The first gear of a small toy drive sits on the motor's knurled 2 mm shaft, which comes out through a boss 1.6 mm high and ends 9 mm from the motor's face. It turns a face gear of 30 teeth, module 0.5, at 3:1; that gear's axis crosses the shaft's line 14 mm from the motor's face, its teeth lie 7.4 to 8.4 mm from its own axis, and their roots are 3.275 mm from the shaft's axis. The motor runs at about 9,000 rpm, greased, and stalls at 2.5 mN m; 100,000 are needed a year.

The ratio fixes ten teeth, and with so few a standard tooth is undercut. I shift the profile by 0.4 of the module, which almost removes the undercut and thickens the root. The outside becomes 6.2 mm, which leaves 0.175 mm to the roots of the face gear.

The load is small: 2.5 mN m at a 2.5 mm pitch radius is 1 N on a tooth. Acetal runs quietly at this speed and moulds to size in a wire-cut insert. The gate is on the end face, away from the teeth.

The bore is 1.97 mm, a press of 0.03 mm on the shaft, where the knurl helps it to grip. The wall between bore and tooth roots is 1.1 mm, so the press doesn't split it. A length of 5 mm covers the 1 mm band of the face gear's teeth with room to spare at both ends. The bore has a lead-in at each end.

The model, in CadQuery:

```python
"""Pinion. Its axis is z; z = 0 is the end toward the motor, 3.8 mm from the motor's face, and +z points away from the motor."""

import math
import cadquery as cq

PRESSED_D = 1.97
MODULE = 0.5
SHIFT, ADDENDUM, BACKLASH = 0.4, 1.1, 0.05  # this pinion is shifted; ADDENDUM is only for a gear without shift
STEP_TEETH = 10
PINION_L = 5


def tan(degrees):
    return math.tan(math.radians(degrees))


def polar(radius, degrees):
    return radius * math.cos(math.radians(degrees)), radius * math.sin(math.radians(degrees))


def tooth_angle(teeth, module, shift, radius):
    """Half the angle that an involute tooth spans at a radius, in radians."""
    pitch, involute = module * teeth / 2, lambda a: math.tan(a) - a
    base = pitch * math.cos(math.radians(20))
    return (math.pi / 2 + 2 * shift * tan(20)) / teeth - BACKLASH / (2 * pitch) + involute(math.radians(20)) - involute(math.acos(min(base / radius, 1)))


def gear(teeth, module, shift=0):
    """The outline of a spur gear with a tooth on +x."""
    pitch = module * teeth / 2
    root, tip = pitch - module * (1.25 - shift), pitch + module * (1 + shift / 2 if shift else ADDENDUM)
    start = max(pitch * math.cos(math.radians(20)), root + 0.05)
    flank = [(r, math.degrees(tooth_angle(teeth, module, shift, r))) for r in (root, start, start + 0.4 * (tip - start), tip)]
    step = 360 / teeth
    outline = cq.Workplane("XY").moveTo(*polar(root, -flank[0][1]))
    for k in range(teeth):
        rising, falling = ([polar(r, k * step + way * a) for r, a in flank] for way in (-1, 1))
        outline = (
            outline.lineTo(*rising[1])
            .threePointArc(rising[2], rising[3])
            .lineTo(*falling[3])
            .threePointArc(falling[2], falling[1])
            .lineTo(*falling[0])
            .threePointArc(polar(root, (k + 0.5) * step), polar(root, (k + 1) * step - flank[0][1]))
        )
    return outline.close()


def bore(d, length):
    """A shaft's hole from z = 0 up, with a lead-in at each end."""
    return (
        cq.Workplane("XZ")
        .polyline([(0, 0), (d / 2 + 0.2, 0), (d / 2, 0.3), (d / 2, length - 0.3), (d / 2 + 0.2, length), (0, length)])
        .close()
        .revolve(360, (0, 0, 0), (0, 1, 0))
    )


result = gear(STEP_TEETH, MODULE, SHIFT).extrude(PINION_L).cut(bore(PRESSED_D, PINION_L))
```
